The trigger of a caulking gun swings 45° on this part, which crosses the handle and must stay in place for the gun's life. The handle's two walls are 1.2 mm thick and 20.4 mm apart over their outsides, with 5.3 mm holes after allowance for paint; the trigger's two 1.2 mm cheeks, 16.4 mm over their outsides, have 5.2 mm holes, and a return spring with a 6.9 mm bore sits between them. Up to 1,460 N passes from the cheeks to the walls, the part goes in from one side after the handle is painted, and 200,000 a year are needed.

Two walls, entry from one side and no later removal point to a rivet. I make it from C10C, cold headed and zinc plated, because this steel is soft enough to roll over cold.

The 5 mm shank fits all four holes and leaves the spring free. Each side carries 730 N over about 2 mm between wall and cheek: 1.46 N·m on a section modulus of 12.3 mm³ is 119 MPa.

The head is 8.5 mm across and 1.6 mm high. The other end is hollow, with a 3.6 mm bore, so it rolls out to 7 mm with little force on the painted wall. The straight bore goes only 0.6 mm into the 20.4 mm grip and ends within the wall's thickness. The shank therefore stays practically solid where the trigger loads it.

CAD program (FreeCAD, mm):

```python
"""Trigger rivet."""

import math

import FreeCAD as App
import Part
from FreeCAD import Vector

HANDLE_W = 20.4
PIVOT_D = 5
TRIGGER_RIVET = dict(d=PIVOT_D, grip=HANDLE_W, head=8.5, high=1.6, roll=7, lip=0.9, bore=3.6, deep=0.6)


def corner_arc(x, z, r, start):
    """Quarter circle about (x, z) in the XZ plane, clockwise from the start angle."""
    points = []
    for angle in (start, start - 45, start - 90):
        a = math.radians(angle)
        points.append(Vector(x + r * math.cos(a), 0, z + r * math.sin(a)))
    return Part.Arc(*points).toShape()


def make_rivet(d, grip, head, high, roll, lip, bore, deep):
    """As set: the head stands on z = 0, and the hollow end is rolled over at z = -grip."""
    head_r = 0.7 * high
    lip_r = 0.9 * lip
    end = -grip - lip
    profile = Part.Wire([
        Part.makePolygon([Vector(0, 0, high), Vector(head / 2 - head_r, 0, high)]),
        corner_arc(head / 2 - head_r, high - head_r, head_r, 90),
        Part.makePolygon([
            Vector(head / 2, 0, high - head_r),
            Vector(head / 2, 0, 0),
            Vector(d / 2, 0, 0),
            Vector(d / 2, 0, -grip),
            Vector(roll / 2, 0, -grip),
            Vector(roll / 2, 0, end + lip_r),
        ]),
        corner_arc(roll / 2 - lip_r, end + lip_r, lip_r, 0),
        Part.makePolygon([Vector(roll / 2 - lip_r, 0, end), Vector(bore / 2 + lip_r, 0, end)]),
        corner_arc(bore / 2 + lip_r, end + lip_r, lip_r, -90),
        Part.makePolygon([
            Vector(bore / 2, 0, end + lip_r),
            Vector(bore / 2, 0, deep - grip),
            Vector(0, 0, deep - grip + bore / 4),
            Vector(0, 0, high),
        ]),
    ])
    return Part.Face(profile).revolve(Vector(0, 0, 0), Vector(0, 0, 1), 360)


result = make_rivet(**TRIGGER_RIVET)
Part.show(result)
```
